This lever moves an air valve's spool 6 mm through a bought eye, which has a vertical 8 mm hole 9 mm deep centred on the spool's axis. Heights from that axis: a 4 mm pivot pin at 20 mm, inside a neck bored 15 mm whose top is at 24 mm; a bellows' lip, gripping a 9 mm rod from 47 to 49.5 mm, which must be held from below; and a knob, bored 9.1 mm, whose M8 thread starts at 77.5 mm, is 16 mm deep and must screw up against a shoulder. The lever goes from upright to 17.5°, for 500,000 throws, and must stand a level push of 150 N at the knob's end, 106.5 mm up, with the spool on its stop; 4,000 a year.

The worst load sets the lower end: 150 × 86.5 / 20 = 650 N on the eye. Steel C45 bears it, and its ball can be hardened where it rubs while the thread stays soft. The lever is turned from both ends, cross-drilled and zinc plated.

The 7.85 mm ball has 0.15 mm of play in the eye. Above it the tip tapers at 22°, more than the 17.5° lean, so only the ball touches the hole. The neck is 4.8 mm thick, and bending there reaches about 270 MPa.

Round the pin is a 14 mm spherical boss, which keeps 0.5 mm from the 15 mm bore at every angle and centres the lever.

An 11 mm stem ends in a shoulder at 47 mm, under the bellows' lip. The 9 mm rod goes on to 77.5 mm, where its end stops the knob. The M8 stud is 14 mm long, with a 6.2 mm relief at its root.

The model, in CadQuery:

```python
"""Lever. The origin is the middle of the ball that stands in the eye."""

from math import cos, radians, sin, sqrt, tan
import cadquery as cq

ARM = 20
M8 = 8
TIP_D, TIP_NECK_D, TIP_ANGLE, SHANK_D = 7.85, 4.8, 22, 8
GUIDE_D, PIVOT_HOLE, STEM_D, ROD_D = 14, 4.1, 11, 9
STUD_L, RELIEF_D, RELIEF_L = 14, 6.2, 2.5  # M8 stud for the knob
KNOB_Z = 49.5
INSERT_AT = 28
LIP_H = 2.5
STEM_TOP, ROD_TOP = KNOB_Z - LIP_H, KNOB_Z + INSERT_AT
TIP_END = (TIP_D / 2 * cos(radians(TIP_ANGLE)), TIP_D / 2 * sin(radians(TIP_ANGLE)))
TIP_NECK = (TIP_NECK_D / 2, TIP_END[1] + (TIP_END[0] - TIP_NECK_D / 2) / tan(radians(TIP_ANGLE)))
GUIDE_FOOT = (SHANK_D / 2, ARM - sqrt(GUIDE_D**2 - SHANK_D**2) / 2)
GUIDE_TOP = (STEM_D / 2, ARM + sqrt(GUIDE_D**2 - STEM_D**2) / 2)
STUD_CHAMFER = (M8 - RELIEF_D) / 2

top = ROD_TOP + STUD_L
lever = (
    cq.Workplane("XZ")
    .moveTo(0, -TIP_D / 2)
    .threePointArc((TIP_D / 2, 0), TIP_END)
    .lineTo(*TIP_NECK)
    .lineTo(*GUIDE_FOOT)
    .threePointArc((GUIDE_D / 2, ARM), GUIDE_TOP)
    .lineTo(STEM_D / 2, STEM_TOP)
    .lineTo(ROD_D / 2, STEM_TOP)
    .lineTo(ROD_D / 2, ROD_TOP)
    .lineTo(RELIEF_D / 2, ROD_TOP)
    .lineTo(RELIEF_D / 2, ROD_TOP + RELIEF_L)
    .lineTo(M8 / 2, ROD_TOP + RELIEF_L)
    .lineTo(M8 / 2, top - STUD_CHAMFER)
    .lineTo(RELIEF_D / 2, top)
    .lineTo(0, top)
    .close()
    .revolve(360, (0, 0, 0), (0, 1, 0))
)
pivot = cq.Workplane("XZ", origin=(0, 0, ARM)).circle(PIVOT_HOLE / 2).extrude(GUIDE_D, both=True)

result = lever.cut(pivot)
```
